In a toggle-action gripper this piece pushes a jaw's tail outward as a crosshead descends.

- It turns on two hardened 4 mm dowels (4.004 to 4.012 mm), one fixed in the crosshead's fork and one in the jaw's. Both forks are 8 mm wide.
- At the rated grip, the jaw's pin lies 11.86 mm outboard of the crosshead's pin, and the line between them must slope 8°. That angle sets the grip force.
- The jaw's pivot is 10.8 mm from the jaw pin. Its hub reaches at least 4.4 mm from the pivot, and in mid swing the line between the two pins passes 7.8 mm from the pivot.
- Compression: 1.6 kN normally, 3.3 kN when one jaw touches first.
- Greased once; -28 to 80 °C.
- Yearly need: 600.

The slope fixes the length: 11.86 / cos 8° = 11.98 mm between eyes. A hundredth either way shifts the angle at which the full grip comes, so both eyes are reamed in the same milling set-up as the profile.

Phosphor bronze runs directly on the hardened dowels, and no separate bushes are needed. The link is 7.7 mm thick, which leaves 0.15 mm a side in the forks. At 3.3 kN the pressure in an eye is 3,300 / (4 x 7.1) = 116 MPa; in normal gripping it is half that. The eyes are 4.02 mm for a small running clearance.

The ends have a 3.7 mm radius. Straight sides at that height would reach to 7.8 - 3.7 = 4.1 mm from the pivot and strike the hub. So both sides are hollowed with a 12 mm radius to a waist 5 mm high. The waist still has 39 mm² of section, or 85 MPa at the worst load.

The model, in build123d:

```python
"""Link."""

import math
from build123d import *

EDGE = 0.3
PIN_PLAY = 0.02
EYE_R = 3.7  # round ends of links and crosshead
FORK_W = 8
LINK_L, LINK_T = 11.98, FORK_W - 0.3  # its length sets the angle at which the toggle gives the rated forces
WAIST_R = 12  # the link's waist clears the jaw's hub in mid swing
PIN_D = 4
PIN_RUNNING_D = PIN_D + PIN_PLAY
SIDES = (1, -1)
WAIST_ANGLE = math.asin(LINK_L / 2 / (EYE_R + WAIST_R))  # slope of the link's side where waist and eye meet

x, z = LINK_L / 2 - EYE_R * math.sin(WAIST_ANGLE), EYE_R * math.cos(WAIST_ANGLE)
with BuildPart() as link:
    with BuildSketch(Plane.XZ):
        with BuildLine():
            for side in SIDES:
                ThreePointArc((side * x, z), (side * (LINK_L / 2 + EYE_R), 0), (side * x, -z))
                RadiusArc((side * x, side * z), (-side * x, side * z), WAIST_R)
        make_face()
        with GridLocations(LINK_L, 0, 2, 1):
            Circle(PIN_RUNNING_D / 2, mode=Mode.SUBTRACT)
    extrude(amount=LINK_T / 2, both=True)
    chamfer(link.faces().filter_by(Axis.Y).edges(), EDGE)

result = link.part
```
